Two infrared receivers look forward from the face of a small robot, with an infrared lamp between them. Each receiver needs a shade, so that it sees what lies ahead and not the lamp beside it.

The shade stands on a flat circuit board, centred on the receiver. Keep a space 2.6 mm in diameter and 1.5 mm high free for the receiver and its solder. The lamp is 5.6 mm to one side and has its own cover, 4 mm in diameter. The board's edge is 3.0 mm away on the other side.

The view should stay within about 35° of straight ahead. There is no load beyond a brush against rubble. Twenty a year, and they should pass for the insect's eyes.

Stray light can arrive from the side or along the board, so the shade is a closed cup with a narrow tube in front. It is turned from black ABS rod, opaque right through; twenty a year would never repay a mould.

The foot is 4 mm in diameter, which stays 1 mm inside the board's edge and 1.6 mm from the lamp's cover. A 2.8 mm bore, 1.6 mm deep, gives the receiver its space and leaves a 0.6 mm wall and rim for glue.

From there a 1.5 mm window runs 2.4 mm to the tip. Its steepest straight view is atan(1.5 / 2.4) = 32° off the axis. To get that length without a heavy body, the last 1.6 mm is a snout only 2.6 mm in diameter. A 0.4 mm chamfer rounds off the cup behind it, and the stepped shape reads as an eye.

The part in build123d (millimetres):

```python
"""Eye hood."""

from build123d import *

HOOD_D, HOOD_L, HOOD_EDGE = 4, 2.4, 0.4
HOOD_BORE, HOOD_ROOM, HOOD_WINDOW = 2.8, 1.6, 1.5
SNOUT_D, SNOUT_L = 2.6, 1.6
ON_FLOOR = (Align.CENTER, Align.CENTER, Align.MIN)


def drill(at, along, d, depth):
    """A flat-bottomed hole in the part that is being built."""
    add(Solid.make_cylinder(d / 2, depth, Plane(at, z_dir=along)), mode=Mode.SUBTRACT)


snout = SNOUT_L

with BuildPart() as shade:
    Cylinder(HOOD_D / 2, HOOD_L, align=ON_FLOOR)
    chamfer(shade.edges().sort_by(Axis.Z)[-1], HOOD_EDGE)
    if snout:
        Cylinder(SNOUT_D / 2, HOOD_L + snout, align=ON_FLOOR)
    drill((0, 0, 0), (0, 0, 1), HOOD_BORE, HOOD_ROOM)
    Hole(HOOD_WINDOW / 2)

result = shade.part
```
